A gait trainer stands on the floor without anchors. Two equal beams lie across under it and join its two columns. All positions are measured from the beam's middle, both ways.

- Top face level, 100 mm above the floor.
- Levelling feet at 800 mm, on welded threaded pads; their M12 studs rise 22 mm past the beam's underside.
- Column plates are welded on top from 510 to 835 mm.
- Cabinet floors rest on top from 845 mm outward and need support to at least 1,100 mm.
- A separate treadmill frame rests on top at 385 mm and presses with up to 1,100 N at each side. It is held by one M8 screw a side, from above, at 434 mm.
- At one end a hoist pulls up with 2 kN at 884 mm, beside a column that presses down at 785 mm.
- Dry indoor room; 48 a year.

The beam is a bridge between feet 1,600 mm apart, and the columns stand almost over them. The treadmill frame therefore sets the section: 1,100 N × 415 mm = 457 N m. A 60 × 60 × 3 mm box tube in S235 carries that at about 40 MPa. The hoist's couple, 2 kN × 99 mm = 198 N m, is smaller, but it bends the beam the same way. It fades evenly toward the far foot, so at the treadmill frame's near side 198 N m × 1,185 / 1,600 = 147 N m of it are left. Together they make 604 N m and about 52 MPa, still far below the steel's yield point of 235 MPa.

The tube is sawn to 2,340 mm, which carries the cabinet floors out to 1,170 mm, and drilled in a jig. Below, 14 mm holes in the lower wall at 800 mm let the studs of the feet rise into the tube.

A 3 mm wall is too thin for an M8 thread, and nobody can reach a nut inside. So the top wall gets two 11 mm countersunk holes at 434 mm for M8 rivet nuts. Their heads sit flush, and the treadmill frame lies flat on the beam.

The part in CadQuery (millimetres):

```python
"""Cross beam, drawn along z from one end: its middle lies at z = 1170, and y points up."""

import cadquery as cq

CROSS_SECTION = (60, 60, 3)
SIDE_SECTION = (50, 80, 4)
SIDE_X = 385
TREAD_HALF = SIDE_X + SIDE_SECTION[0] / 2
CROSS_BEAM_HALF = 1170
FOOT_XS = (800, 375)
FRAME_BOLT_X = TREAD_HALF + 24


def box_tube(section, length):
    """Box section (along x, along y, wall) from z = 0 to length."""
    w, h, wall = section
    bore = (
        cq.Workplane("XY")
        .rect(w - 2 * wall, h - 2 * wall)
        .extrude(length)
        .edges("|Z")
        .fillet(wall)
    )
    return cq.Workplane("XY").rect(w, h).extrude(length).edges("|Z").fillet(2 * wall).cut(bore)


def rivet_seats(body, m, spots):
    """Countersunk holes for rivet nuts in a tube's wall."""
    return body.pushPoints(spots).cskHole(m + 3, m + 6, 90, depth=6)


def cross_tube(half, foot, bolts=()):
    beam = box_tube(CROSS_SECTION, 2 * half)
    beam = (
        beam.faces("<Y")
        .workplane(origin=(0, 0, half))
        .pushPoints([(0, foot), (0, -foot)])
        .hole(14, depth=2 * CROSS_SECTION[2])
    )
    top = beam.faces(">Y").workplane(origin=(0, 0, half))
    return rivet_seats(top, 8, [(0, x) for x in bolts])


result = cross_tube(CROSS_BEAM_HALF, FOOT_XS[0], (FRAME_BOLT_X, -FRAME_BOLT_X))
```
